We need the back and two side walls of a weatherproof control box. Datum is the middle of its back's outer face: x right, y up, z outward. A 294 mm square lid closes it at z = 158. Separate top and floor sheets, 290 mm wide, fit between the side walls. It hangs on a leaning column by four M8 screws at (29, 86), (−48, 65), (68, −59) and (−9, −80); their heads stand 8 mm proud. A 250 × 200 mm circuit board, centred at (0, −10), sits on nine 15 mm standoffs that press into 4.2 mm holes, at x = 0 and ±118 and at 0 and ±93 mm from the board's centre line. A key switch for a 22.3 mm hole goes in the left wall at y = −45, z = 100. Rain, dust, site knocks. 120 a year.

Three sides come from one blank, folded twice to a channel. That leaves no seam along the back's long corners, where water would run in. Top and floor are then welded in.

The sheet is 2 mm DC01, which folds cleanly at a 2 mm inside radius. With 294 mm outside, the walls are 290 mm apart, as the end sheets need, and their edges stop at 158 mm for the lid to sit on.

Every hole is cut by laser in the flat, before folding: four of 9 mm for the column's screws, nine of 4.2 mm for the standoffs and one of 22.3 mm for the key switch. The column's screws follow its lean, so the box itself hangs upright. Their 8 mm heads stay under the board, which stands 13 mm off the back's inner face. The box is painted after welding.

The part in build123d (millimetres):

```python
"""Control box."""

import math
from build123d import *

PIVOT_X, PIVOT_Z = 65, 1545  # boom pivot
LEAN = 15  # the column leans back
CLEAR = {3: 3.4, 4: 4.5, 5: 5.5, 6: 6.6, 8: 9, 10: 11, 12: 13.5, 16: 17.5, 20: 22, 30: 33}  # ISO 273 medium
BOX, BOX_DEEP, BOX_T, BOX_AT = 294, 160, 2, (217, 938)
BOX_SCREWS = [(f, c) for f in (-40, 40) for c in (-550, -700)]  # on the column
BOX_MOUTH = BOX_DEEP - BOX_T
KEY_SWITCH = (-45, 100)
PANEL_HOLE = 22.3
BOARD_Y = -10
STANDOFF_HOLE = 4.2
BOARD_HOLES = [(a * 118, b * 93) for a in (-1, 0, 1) for b in (-1, 0, 1)]
LOW = (Align.CENTER, Align.CENTER, Align.MIN)


def sin(a): return math.sin(math.radians(a))


def cos(a): return math.cos(math.radians(a))


def polar(r, a, at=(0, 0)): return at[0] + r * cos(a), at[1] + r * sin(a)


def heading(a, b): return math.degrees(math.atan2(b[1] - a[1], b[0] - a[0]))


def moved(points, by): return [(x + by[0], y + by[1]) for x, y in points]


def turned(p, a, at=(0, 0)): return polar(p[1], a + 90, polar(p[0], a, at))


def outline(*corners):
    """A face through corners (x, y) or (x, y, radius)."""
    with BuildSketch(mode=Mode.PRIVATE) as shape:
        Polygon(*[c[:2] for c in corners], align=None)
        for c in corners:
            if len(c) > 2:
                fillet(shape.vertices().sort_by_distance((*c[:2], 0))[0], c[2])
    return shape.face()


def strip(points, t, r):
    """The section of a folded strip: points are the corners of its outer face, which turns left; r is the inside radius."""
    ways = [heading(a, b) for a, b in zip(points, points[1:])]
    inner = [polar(t, ways[0] + 90, points[0])]
    for p, a, b in zip(points[1:], ways, ways[1:]):
        turn = (b - a) % 360
        inner.append((*polar(t / cos(turn / 2), a + turn / 2 + 90, p), r))
    inner.append(polar(t, ways[-1] + 90, points[-1]))
    return outline(points[0], *[(*p, r + t) for p in points[1:-1]], points[-1], *inner[::-1])


def aim(point, way):
    """A place whose z axis points that way."""
    return Location(Plane(origin=point, z_dir=way))


def rod(d, a, b, mode=Mode.ADD):
    """A round feature from point a to point b."""
    with Locations(aim(a, Vector(b) - Vector(a))):
        Cylinder(d / 2, math.dist(a, b), align=LOW, mode=mode)


def bore(d, a, b):
    rod(d, a, b, Mode.SUBTRACT)


BOX_HOLES = [turned(p, LEAN, (PIVOT_X - BOX_AT[0], PIVOT_Z - BOX_AT[1])) for p in BOX_SCREWS]
BOX_LINE = [(-BOX / 2, BOX_MOUTH), (-BOX / 2, 0), (BOX / 2, 0), (BOX / 2, BOX_MOUTH)]

with BuildPart() as part:
    extrude(Plane.XZ * strip(BOX_LINE, BOX_T, BOX_T), BOX / 2, both=True)
    for d, points in ((CLEAR[8], BOX_HOLES), (STANDOFF_HOLE, moved(BOARD_HOLES, (0, BOARD_Y)))):
        for p in points:
            bore(d, (*p, 0), (*p, BOX_T))
    bore(PANEL_HOLE, (-BOX / 2, *KEY_SWITCH), (BOX_T - BOX / 2, *KEY_SWITCH))

result = part.part
```
